Design the stand for a tablet on top of a robot; it doubles as the lid of a hand hole. Datum: robot centre, floor level, front at -y.

The tablet is 265 wide, 180 high, 9 thick and weighs 0.65 kg. It leans back 16°, with the lower front edge at y = 96, z = 747, and is taped on. The deck below falls 3° to the rear and is at z = 737.2 where y = 96. The hole in it is 132 wide, from y = 104 to 162.

The stand tips forward by 101° on 3 mm pins, 20 long, along x at y = 96.1, z = 742.5. They run in two lugs 7 wide, with inner faces at x = ±73.4. Shut, it rests on the deck, where 6 × 3 mm magnets sit at x = ±50, y = 169.

People tap the screen and lift the stand by hand. Indoor use, ten a year.

It needs a leaning back, a sloping foot, a lip and hinge bores in one piece, and only ten a year. Sintered PA12 gives that without a tool, and paint covers the grain.

The side view is a triangle, open from end to end. The wall behind the tablet thins from about 8 mm at its foot to 4 mm at the top, and the rear one is about 5 mm, so it stays light but does not spring when tapped. It supports the tablet 120 mm up its back. A lip 7 mm high holds the lower edge.

At 146 mm wide it leaves 0.4 mm to each lug and covers the hand hole by 7 mm a side; the foot runs back to y = 176. The pins sit 12.6 mm deep in the ends. The tablet's centre lies about 29 mm behind the hinge, so its weight keeps the stand shut, helped by two magnets in 3.5 mm pockets underneath.

The model, in FreeCAD:

```python
"""Tablet stand. It is the lid of the deck's hand hole as well: it tips forward with the tablet, and a hand goes in under it."""

import math
import FreeCAD as App
import Part
from FreeCAD import Vector

REAR_Y = 215
GAP = 0.5
DECK_REAR_Z, DECK_SLOPE = 731, 3
TABLET_T = 9
TABLET_Y = 96
TABLET_Z = 747
TABLET_LEAN = 16
STAND_W, STAND_LIP, STAND_LIP_T, STAND_H, STAND_REAR_Y = 146, 7, 2.5, 120, 176
STAND_MAGNET = (50, 169)
STAND_AXIS = (1.3, -4.3)
STAND_PIN_L = 20
STAND_LUG_W = 7
STAND_PLAY = 0.4
HINGE_PIN = 3


def sin(angle):
    return math.sin(math.radians(angle))


def cos(angle):
    return math.cos(math.radians(angle))


def tan(angle):
    return math.tan(math.radians(angle))


SIDES = (-1, 1)


def rounded(points, radius):
    """A polygon with round corners, seen from the side: one radius, or one for each corner."""
    radii = radius if isinstance(radius, list) else [radius] * len(points)
    corners = [Vector(0, y, z) for y, z in points]
    bends = []
    for i, (corner, r) in enumerate(zip(corners, radii)):
        if not r:
            bends.append((corner, corner, corner))
            continue
        back = (corners[i - 1] - corner).normalize()
        ahead = (corners[(i + 1) % len(corners)] - corner).normalize()
        half = math.degrees(back.getAngle(ahead)) / 2
        start = corner + back * (r / tan(half))
        middle = corner + (back + ahead).normalize() * (r / sin(half) - r)
        end = corner + ahead * (r / tan(half))
        bends.append((start, middle, end))
    edges = []
    for i, (start, middle, end) in enumerate(bends):
        edges.append(Part.LineSegment(bends[i - 1][2], start).toShape())
        if radii[i]:
            edges.append(Part.Arc(start, middle, end).toShape())
    return Part.Face(Part.Wire(edges))


def across(face, half):
    """Extrudes a face to both sides of the middle plane."""
    return face.translated(Vector(-half, 0, 0)).extrude(Vector(2 * half, 0, 0))


def deck_z(y):
    """The height of the deck's top at y, on its flat rear part."""
    return DECK_REAR_Z + (REAR_Y - y) * tan(DECK_SLOPE)


TABLET_PLACE = App.Placement(Vector(0, TABLET_Y, TABLET_Z), App.Rotation(Vector(1, 0, 0), -TABLET_LEAN))


def beside_tablet(back, up):
    point = TABLET_PLACE.multVec(Vector(0, back, up))
    return point.y, point.z


STAND_PIVOT, STAND_TOE_R, STAND_LUG_X = beside_tablet(*STAND_AXIS), STAND_AXIS[0] + STAND_LIP_T, (STAND_W + STAND_LUG_W) / 2 + STAND_PLAY

lip, heel = STAND_LIP_T, STAND_PIVOT[0] + STAND_TOE_R
toe_z = STAND_PIVOT[1] - STAND_TOE_R
# The toe is round about the pivot: its corner is where the lip's front meets the underside
toe_y = STAND_PIVOT[0] - STAND_TOE_R * tan((90 + TABLET_LEAN) / 2)

stand = across(rounded([
    (heel, deck_z(heel)),
    (STAND_REAR_Y, deck_z(STAND_REAR_Y)),
    (STAND_REAR_Y, TABLET_Z),
    beside_tablet(TABLET_T + 8, STAND_H),
    beside_tablet(TABLET_T, STAND_H),
    beside_tablet(TABLET_T, 0),
    beside_tablet(-0.3, 0),
    beside_tablet(-0.3, STAND_LIP),
    beside_tablet(-lip, STAND_LIP),
    (toe_y, toe_z),
    (heel, toe_z),
], [0, 0, 10, 3, 3, 0, 0, 0.8, 0.8, STAND_TOE_R, 0]), STAND_W / 2)

cuts = [across(rounded([
    (beside_tablet(TABLET_T + 4, 12)[0] + 1, TABLET_Z - 4),
    (STAND_REAR_Y - 5, TABLET_Z - 4),
    (STAND_REAR_Y - 5, TABLET_Z + 2),
    beside_tablet(TABLET_T + 4, STAND_H - 4),
], 3), STAND_W)]

magnet_x, magnet_y = STAND_MAGNET
for s in SIDES:
    pin_end = Vector(s * (STAND_LUG_X + STAND_LUG_W / 2), *STAND_PIVOT)
    cuts.append(Part.makeCylinder((HINGE_PIN + 0.1) / 2, STAND_PIN_L, pin_end, Vector(-s, 0, 0)))
    magnet = Vector(s * magnet_x, magnet_y, deck_z(magnet_y))
    cuts.append(Part.makeCylinder(6.2 / 2, 3 + GAP, magnet, Vector(0, sin(DECK_SLOPE), cos(DECK_SLOPE))))

for tool in cuts:
    stand = stand.cut(tool)

result = stand
Part.show(result)
```
